Each of our four rotors turns inside a hollow ring, and this part is the ring's upper cover. Heights are from the ring's underside, radii from its axis.

It is bonded edge to edge to a lower cover at 82 mm, at radii 700 and 790. The cabin roof seals against it, up to about 150 mm high, with an edge cut to radius 790.5. Blade tips sweep radius 676 at 80 mm, and air enters from above. Inside runs a metal hoop, radii 732 to 758, up to 112 mm.

Three motor arms stand on top at 165 mm, at 0, 120 and 240°. Under each, two posts 21 mm either side of the arm's line at radius 745 have shoulders at 163.1 mm and 16 mm spigots up to 165. They carry the arm's load. At radius 739, grommets for 14 mm holes sit at ±3.8° and one for an 8 mm hole at 5.2°.

It should be light and white, for dry use. Four are needed.

The posts carry the arms, so this cover only closes the ring and guides air. Four light covers 1,580 mm across suit vacuum forming in ABS: one simple tool, and a surface ready for white paint.

The section is an open channel, 83 mm deep with a 1.8 mm wall. Both flanks lean so that it leaves the tool: about 3° outside, and inside about 2° next to the rim, then about 20° toward the crown. The crown's edges are rounded to 22 mm inside and 15 mm outside. On the inside that makes a smooth lip for the incoming air, and it keeps the sheet from thinning at a sharp corner.

The outer flank also leans away from the roof's edge, so it stays steep all the way up to its round, which begins just above 150 mm. The gap is 0.5 mm at the rim and just under 4 mm at 150 mm, which a plain bead of sealant fills. Bent to 20° from 135 mm up, the flank would leave about 9 mm there, too wide for such a bead.

Between the rounds lies a flat band about 41 mm wide, where all the holes fall. Six are 17 mm, 1 mm over the spigots, because a formed part this large will not hold closer places. Three more take the grommets. The wall's underside rests on the post shoulders with 0.1 mm for glue.

The part in FreeCAD (millimetres):

```python
"""Upper ring shell."""

import math
import FreeCAD as App
import Part
from FreeCAD import Vector

SIDES = (1, -1)  # either side of an arm's line
SEAM = 0.18  # bond line between two trimmed edges; a band of glass tape backs each seam inside
RING_R = 790
DUCT_R = 700
RING_H = 165
RING_PARTING = 82
RING_WALL = 1.8
UPPER_RIM = RING_PARTING + SEAM / 2
UPPER_RING = [(RING_R, UPPER_RIM, 0), (786, RING_H, 15), (716, RING_H, 22), (702, 130, 100), (DUCT_R, UPPER_RIM, 0)]  # (r, z, radius); the outer flank stays steep, close to the roof's edge
HOOP_R = 745
SPIGOT_PLAY = 1
CROWN_SPIGOT_D = 16
POWER_D = 10
SIGNAL_D = 5
GROMMETS = {POWER_D: 14, SIGNAL_D: 8}
OUTLET_R, OUTLETS = 739, [(3.8, POWER_D), (-3.8, POWER_D), (5.2, SIGNAL_D)]  # in the crown: (degrees from the arm at 0°, cable)
ARMS = 3
FOOT_PITCH = 42
Z_AXIS = Vector(0, 0, 1)


def polar(radius, degrees):
    return Vector(radius * math.cos(math.radians(degrees)), radius * math.sin(math.radians(degrees)), 0)


def rounded_line(corners):
    """Lines and arcs through corners (r, z, radius)."""
    edges, ends = [], []
    for before, (r, z, radius), after in zip([corners[-1], *corners], corners, [*corners[1:], corners[0]]):
        at = Vector(r, 0, z)
        a = (Vector(before[0], 0, before[1]) - at).normalize()
        b = (Vector(after[0], 0, after[1]) - at).normalize()
        half = a.getAngle(b) / 2
        reach = radius / math.tan(half)
        ends.append((at + a * reach, at + (a + b).normalize() * (radius / math.sin(half) - radius), at + b * reach))
    for (start, middle, end), after in zip(ends, [*ends[1:], ends[0]]):
        if (end - start).Length > 1e-6:
            edges.append(Part.Arc(start, middle, end).toShape())
        edges.append(Part.LineSegment(end, after[0]).toShape())
    return edges


def rounded(corners):
    return Part.Face(Part.Wire(rounded_line(corners)))


def shell_lines(corners):
    """The outside and the inside of a ring shell's section, from rim to rim."""
    def normal_to(a, b):
        n = Vector(a[1] - b[1], 0, b[0] - a[0]).normalize()
        return n if n.dot(Vector(HOOP_R - a[0], 0, RING_PARTING - a[1])) > 0 else n * -1

    normals = [normal_to(a, b) for a, b in zip(corners, corners[1:])]
    first, last = (Vector(math.copysign(1, n.x), 0, 0) for n in (normals[0], normals[-1]))
    pairs = [(normals[0], first), *zip(normals, normals[1:]), (normals[-1], last)]
    shifts = [(a + b) * (1 / (1 + a.dot(b))) if radius else b * (1 / a.dot(b)) for (a, b), (_, _, radius) in zip(pairs, corners)]
    return corners, [(r + RING_WALL * n.x, z + RING_WALL * n.z, max(radius - RING_WALL, 0)) for (r, z, radius), n in zip(corners, shifts)]


CROWN_POSTS = [Vector(HOOP_R, side * FOOT_PITCH / 2, 0) for side in SIDES]
UPPER_RING_HOLES = [
    *[(App.Rotation(Z_AXIS, 360 * k / ARMS).multVec(p), CROWN_SPIGOT_D + SPIGOT_PLAY) for k in range(ARMS) for p in CROWN_POSTS],
    *[(polar(OUTLET_R, turn), GROMMETS[size]) for turn, size in OUTLETS],
]


def ring_shell(corners, holes):
    outer, inner = shell_lines(corners)
    section = rounded([*outer, *inner[::-1]])
    ring = section.revolve(Vector(0, 0, 0), Z_AXIS, 360)
    for centre, size in holes:
        ring = ring.cut(Part.makeCylinder(size / 2, 20, centre + Vector(0, 0, corners[2][1] - 10)))
    return ring


result = ring_shell(UPPER_RING, UPPER_RING_HOLES)
Part.show(result)
```
